The thin plastic top of a drone's cargo box cannot carry its load alone. The walls pull down at its edges, while the lifting bars hold it nearer the middle. A stiffener under the top, across the box, must bridge that distance. There are two in each box, 80 a year.

From the box's centreline:

- The side walls' inner faces are at ±143 mm.
- The bars' threaded ends, 5 mm in diameter, come down through the top at ±62 mm. Locking nuts of 8 mm across flats are tightened from below with a socket.
- Each bar end carries 75 N, which is a quarter of the full load at 3 g.
- Parcels slide in underneath, so nothing may hang more than 15 mm below the top.
- The top is flat, and 25 mm of its length is free for each stiffener.
- Damp, 0 to 40 °C. Low mass matters.

The stiffener is a short beam, loaded at its ends and held at two points. With its ends at ±140 mm, 75 N acts 78 mm outside each bar, which bends it with 5.9 N m.

A flat strip thin enough to be light would give way, so I use an angle, 20 × 10 × 1.5 mm, in 6061-T6. The wide leg lies against the plastic and spreads the clamping. The other leg stands down 10 mm and gives the depth. At the bolt holes the section modulus is 38 mm³, so the stress is about 150 MPa, against a yield of about 240.

It is sawn to 280 mm, which leaves 3 mm to each wall. The two holes are 5.5 mm and lie 11 mm from the heel. That leaves 9.5 mm from the bolt's centre to the upright leg, enough for a slim socket on the nut.

It stays bare. Inside the box, damp air does it no harm.

CAD program (build123d, mm):

```python
"""Box doubler. An angle under the top, which carries the walls' load in to the catch bars.
Drawn upside down: the face at z = 0 lies against the top, and the 10 mm leg, here upward, hangs down in the box.
x = 0 is the box's centreline, y = 0 the heel."""

from build123d import *

SIDES = (1, -1)
M5_CLEAR = 5.5
SHAFT_X = 62
DOUBLER_L, DOUBLER_W, DOUBLER_H, DOUBLER_T, DOUBLER_GAUGE = 280, 20, 10, 1.5, 11


def outline(points, radius=0):
    """A polygon's face, looking up, with rounded corners."""
    turn = sum(a[0] * b[1] - a[1] * b[0] for a, b in zip(points, points[1:] + points[:1]))
    face = Face(Wire.make_polygon(points if turn > 0 else points[::-1]))
    return face.fillet_2d(radius, face.vertices()) if radius else face


w, h, t = DOUBLER_W, DOUBLER_H, DOUBLER_T
with BuildPart() as angle:
    with BuildSketch(Plane.YZ):
        add(outline([(0, 0), (w, 0), (w, t), (t, t), (t, h), (0, h)]))
    extrude(amount=DOUBLER_L / 2, both=True)
    with Locations(*[(s * SHAFT_X, DOUBLER_GAUGE) for s in SIDES]):
        Hole(M5_CLEAR / 2)

result = angle.part
```
